Between a leg's drive housing and the collar that holds its thrust bearings goes this piece. It passes the leg's whole 66 kN, up or down, and keeps bearing grease out of the brake below.

Measure from the housing's top face on the screw axis. That face spans x = -145 to 160 and y = ±157.5. It has a Ø258 bore and eight M12 threads, at (±120, ±85) and (±85, ±120). The brake, Ø254 and 22 kg, hangs in the bore: its face is at z = -5, and six M10 screws on Ø230, from 30° on, reach 18 mm into this piece. It reacts 400 N m.

The collar stands at z = 25. It has a Ø200 flange, a Ø100 spigot 5 long, and eight M10 screws on Ø181 from 22.5° on, which reach in 15 mm. The screw passes with a Ø38 land for a 38 × 52 × 7 shaft seal. Make 18 a year.

The hard case is a pull. It enters at the collar's screws, 90.5 mm out, and leaves at the housing's, 147 mm out. Taken as a strip, that is 66,000 × 56 / (2π × 90.5) = 6,500 N mm for each millimetre round the circle, or about 60 MPa in a 25 mm plate. S355 does that easily.

A flame-cut blank is ground flat and milled from both faces. The outline is an octagon, 285 across, which stays on the housing's top and leaves over 15 mm beside each M12 hole.

A Ø257.8 spigot, 5 high, centres the plate in the housing's bore and gives the brake its face. Above, a Ø100 recess, 6 deep, centres the collar. The seal sits in the floor of that recess, under the bearings, with a Ø42 hole below it for the screw. The two rings of M10 threads are on different circles, so each can be deep without meeting the other.

The model, in CadQuery:

```python
"""Bearing plate."""

import cadquery as cq

EDGE = 0.5  # lead-in on every bore, spigot and shaft end
BREAK = 0.3
PITCH = {10: 1.5}
CLEAR = {12: 13.5}

PILOT_D, PILOT_H, PILOT_DEPTH = 100, 5, 6
BRAKE_D = 254
BRAKE_ROOM_D = BRAKE_D + 4
PLATE_SPIGOT_D = BRAKE_ROOM_D - 0.2  # centres the bearing plate there; both are milled
PLATE_W, PLATE_BEVEL, PLATE_T = 285, 45, 25
SEAL = (38, 52, 7)  # DIN 3760


def tapped(part, face, circle, count, start, thread, depth):
    """Blind tapped holes on a bolt circle, the pilot drill going two pitches deeper."""
    lead = PITCH[thread]
    for d, deep in ((thread, depth), (thread - lead, depth + 2 * lead)):
        part = (
            part.faces(face)
            .workplane(origin=(0, 0, 0))
            .polarArray(circle / 2, start, 360, count)
            .hole(d, deep)
        )
    return part


spigot = (
    cq.Workplane("XY")
    .circle(PLATE_SPIGOT_D / 2)
    .extrude(-PILOT_H)
    .faces("<Z")
    .chamfer(EDGE)
)

plate = (
    cq.Workplane("XY")
    .rect(PLATE_W, PLATE_W)
    .extrude(PLATE_T)
    .edges("|Z")
    .chamfer(PLATE_BEVEL)
    .faces(">Z")
    .chamfer(BREAK)
    .union(spigot)
)

# Brake bolts from below, collar bolts from above
plate = tapped(plate, "<Z", 230, 6, 30, 10, 21)
plate = tapped(plate, ">Z", 181, 8, 22.5, 10, 22)

# Plate bolts, two on each bevel
for dx, dy in ((240, 170), (170, 240)):
    plate = (
        plate.faces(">Z")
        .workplane(origin=(0, 0, 0))
        .rarray(dx, dy, 2, 2)
        .hole(CLEAR[12], PLATE_T)
    )

# Pilot seat, seal seat and shaft passage
pilot_r, seal_r, shaft_r = PILOT_D / 2, SEAL[1] / 2, (SEAL[0] + 4) / 2
seat_z = PLATE_T - PILOT_DEPTH
bore = (
    cq.Workplane("XZ")
    .polyline([
        (0, -PILOT_H),
        (shaft_r, -PILOT_H),
        (shaft_r, seat_z - SEAL[2]),
        (seal_r, seat_z - SEAL[2]),
        (seal_r, seat_z - EDGE),
        (seal_r + EDGE, seat_z),
        (pilot_r, seat_z),
        (pilot_r, PLATE_T - EDGE),
        (pilot_r + EDGE, PLATE_T),
        (0, PLATE_T),
    ])
    .close()
    .revolve(360, (0, 0), (0, 1))
)

result = plate.cut(bore)
```
